Pressed from outside, a latch on each side frees the water tank of a floor robot, so 400,000 are needed a year, and the left side mirrors the right. In millimetres from the robot's centre (x right, y forward, z above the floor), the tank is 172 in radius, the body above it 174, the latch's room reaches from z 5 to 18, and the body's hook has a barb from x 140 in to x 137, z 11 to 17.75, with its holding face at y −63, past which the latch must snap as the tank slides forward. The latch slides along x in a channel from y −75.2 to −70.8 that is open in front from x 129 to 137, its travel of 3.5 is stopped behind the channel at x 134.5 and 141, a 4 mm spring pushes outward with 2.5 N at x 127, the side opening spans y −80.4 to −65.6, and a snagged pad pulls with 17 N.

Button, slide and hook can be one ABS moulding, since the spring is separate and nothing in the latch has to flex. A bar 4 mm wide runs in the channel with 0.2 mm on each side, and its flat end takes the spring. A lug behind it meets the two stops.

The finger is 3.5 mm thick and leaves the channel with 0.5 mm to spare at both ends of travel. Its nose reaches x 139.7, 2.7 mm behind the barb, so a 3.5 mm press clears it by 0.8 mm. The nose's front slopes at 39 degrees to the sliding direction, and the hook pushes it aside as the tank goes in. The hook meets only the upper half of the nose, so the 17 N act at levers of 3.6 mm sideways and 3 mm upward, and the finger sees 3.3 MPa, which is little for ABS.

The button stands 1 mm proud of the tank and stays 1 mm inside the body. The outline is 12.6 mm high and symmetrical about its middle plane, where the mould parts. Turned over, the same piece fits the left side.

The model, in CadQuery:

```python
"""Tank latch. The right one as it lies, but with z = 0 at its middle plane, 11.4 above the floor; the left one is the same piece turned over."""

from math import radians, tan
import cadquery as cq

DRAFT = 0.6
TANK_R = 172
HOOK_X = 140
HOOK_Y = -68
LATCH_Y = -73
LATCH_END = 127
HALF = 6.3  # from the middle plane to either side


def prism(*points):
    """The upper half of a convex piece, narrowing away from the middle plane."""
    return cq.Workplane("XY").polyline(points).close().extrude(HALF, taper=DRAFT)


def rect(x0, x1, y0, y1):
    return prism((x0, y0), (x1, y0), (x1, y1), (x0, y1))


x = HOOK_X - 3.5
inset = HALF * tan(radians(DRAFT))

# Button, curved with the tank wall
button = (
    cq.Workplane("XZ")
    .polyline([
        (TANK_R - 2, 0),
        (TANK_R + 1, 0),
        (TANK_R + 1 - inset, HALF),
        (TANK_R - 2 + inset, HALF),
    ])
    .close()
    .revolve(360, (0, 0), (0, 1))
    .intersect(rect(140, 180, LATCH_Y - 7, LATCH_Y + 7))
)

# The bar ends inside the button
bar = rect(LATCH_END, 155, LATCH_Y - 2, LATCH_Y + 2)

# Finger with its hook
finger = rect(x - 3.5, x, LATCH_Y, HOOK_Y + 8)
hook = prism(
    (x - 3.5, HOOK_Y + 5.2),
    (HOOK_X - 0.3, HOOK_Y + 5.2),
    (HOOK_X - 0.3, HOOK_Y + 6.6),
    (x - 0.8, HOOK_Y + 11.5),
    (x - 3.5, HOOK_Y + 11.5),
)
stop = rect(HOOK_X - 2, HOOK_X + 1, LATCH_Y - 6, LATCH_Y)

latch = bar.union(button).union(finger).union(hook).union(stop)

result = latch.mirror("XY", union=True).clean()
```
